To change a cartridge, the user hooks two fingers behind the gun and draws its push rod back. The part that the fingers hold is wanted here.

Datum: the plane where it begins on the rod, x rearward along the rod's axis.

- Steel rod, 8 mm across, ending at x = 28 with a 1 mm chamfer. It has a groove 6.5 mm across from x = 14 to 18.
- Pull of 100 N, on both sides or one; it must neither slide off nor loosen.
- Nothing may reach ahead of x = 0, where the thumb works the release.
- Keep within 70 mm of the axis and 60 mm behind the datum, for the carton.
- Wet or gloved fingers, 5 to 40 °C.
- 100,000 a year, as cheap as possible.

An anchor shape gives a finger hook on each side and pulls in line with the rod. I mould it in polypropylene straight over the rod's end, which saves a fastener and an assembly step.

The plastic fills the groove. A 100 N pull presses on its shoulder, 17 mm² in area, with 6 MPa, which polypropylene bears. The hub is 13.5 mm across, leaving 2.75 mm round the rod, and it covers the rod's end.

Each hook is about 27 mm wide, enough for a gloved finger, and the whole spans about 88 mm. Solid arms would sink and cool slowly, so each is a 4 mm web inside raised rims 8 mm wide. The rims also spread the pull on the finger, and their edges are rounded to 1 mm. The recess walls are drafted 8° for the mould.

The model, in FreeCAD:

```python
"""Pull handle. Along x from the hub's mouth: two finger hooks with raised rims."""

from math import copysign, radians, tan

import FreeCAD as App
import Part
from FreeCAD import Vector

DRAFT = 1
EDGE_R, ROOT_R = 1.5, 0.8
ROD_D, ROD_L, ROD_TIP_X, ROD_CHAMFER = 8, 329, -220, 1
ANCHOR_D, ANCHOR_W, ANCHOR_FROM_END = 6.5, 4, 10  # groove that the pull handle is moulded into
PULL_X, PULL_L, PULL_HUB_D = 81, 32, 13.5
PULL_W, PULL_WEB, PULL_EDGE_R = 8, 4, 1
HOOK = [(2, 5.3, 2), (23.5, 8, 14.5), (23.5, 35, 14.5), (7.5, 37.5, 3), (8.5, 44.5, 3), (31, 39.5, 25), (35.5, 13.5, 4), (PULL_L, 10, 6)]
HOOK_RECESS = [(9, 3.8, 1), (25.5, 6, 16.5), (25.5, 37, 16.5), (10, 39.3, 1), (10.3, 41.8, 1), (29, 37.5, 23), (33, 14.5, 2),
               (29.5, 11, 6), (29.5, 0.7, 1), (9, 0.7, 1)]
RECESS_DRAFT = 8

ORIGIN = Vector(0, 0, 0)
X, Y, Z = Vector(1, 0, 0), Vector(0, 1, 0), Vector(0, 0, 1)


def outline(corners, depth, inset=0):
    """A wire at y = -depth of straight lines with rounded corners, given clockwise and moved inwards by inset."""
    points = [Vector(x, -depth, z) for x, z, r in corners]
    arcs = []
    for i, corner in enumerate(points):
        r = corners[i][2]
        before = (corner - points[i - 1]).normalize()
        after = (points[(i + 1) % len(points)] - corner).normalize()
        side = copysign(1, -before.cross(after).y)  # -1 at an outer corner, 1 at an inner one
        middle = (after - before).normalize()
        centre = corner + middle * (r / middle.cross(before).Length)
        radius = r + side * inset
        start = centre - Vector(-before.z, 0, before.x) * (side * radius)
        end = centre - Vector(-after.z, 0, after.x) * (side * radius)
        arcs.append((start, centre - middle * radius, end))
    edges = []
    for arc, following in zip(arcs, arcs[1:] + arcs[:1]):
        edges.append(Part.Arc(*arc).toShape())
        edges.append(Part.LineSegment(arc[2], following[0]).toShape())
    return Part.Wire(edges)


def slab(corners, depth, height, taper=DRAFT):
    """A side profile, drafted from y = -depth outwards. A negative taper gives a cutter."""
    sections = [outline(corners, depth), outline(corners, depth + height, height * tan(radians(taper)))]
    return Part.makeLoft(sections, True, True)


def turned(profile):
    """A solid turned about the x axis from (x, radius) points."""
    points = [Vector(x, r, 0) for x, r in profile]
    return Part.Face(Part.makePolygon(points + points[:1])).revolve(ORIGIN, X, 360)


def rod_in_pull_handle():
    """The rod where it lies in the pull handle's mould."""
    tip = ROD_TIP_X - PULL_X
    end = tip + ROD_L
    anchor = end - ANCHOR_FROM_END - ANCHOR_W
    return turned([
        (tip, 0),
        (tip, ROD_D / 2),
        (anchor, ROD_D / 2),
        (anchor, ANCHOR_D / 2),
        (anchor + ANCHOR_W, ANCHOR_D / 2),
        (anchor + ANCHOR_W, ROD_D / 2),
        (end - ROD_CHAMFER, ROD_D / 2),
        (end, ROD_D / 2 - ROD_CHAMFER),
        (end, 0),
    ])


hooks = slab(HOOK + [(x, -z, r) for x, z, r in reversed(HOOK)], 0, PULL_W / 2)
side_face = min(hooks.Faces, key=lambda face: face.CenterOfMass.y)
hooks = hooks.makeFillet(PULL_EDGE_R, side_face.Edges)
hooks = hooks.fuse(hooks.mirror(ORIGIN, Y))

recess = slab(HOOK_RECESS, PULL_WEB / 2, PULL_W / 2, -RECESS_DRAFT)
floor = max(recess.Faces, key=lambda face: face.CenterOfMass.y)
recess = recess.makeFillet(ROOT_R, floor.Edges)
recess = recess.fuse(recess.mirror(ORIGIN, Y))
recess = recess.fuse(recess.mirror(ORIGIN, Z))

hub = turned([(0, 0), (0, PULL_HUB_D / 2), (PULL_L - 0.5, PULL_HUB_D / 2), (PULL_L - 0.5, 0)])
hub = hub.makeFillet(EDGE_R, [edge for edge in hub.Edges if isinstance(edge.Curve, Part.Circle)])

result = hooks.cut(recess).fuse(hub).cut(rod_in_pull_handle()).removeSplitter()
Part.show(result)
```
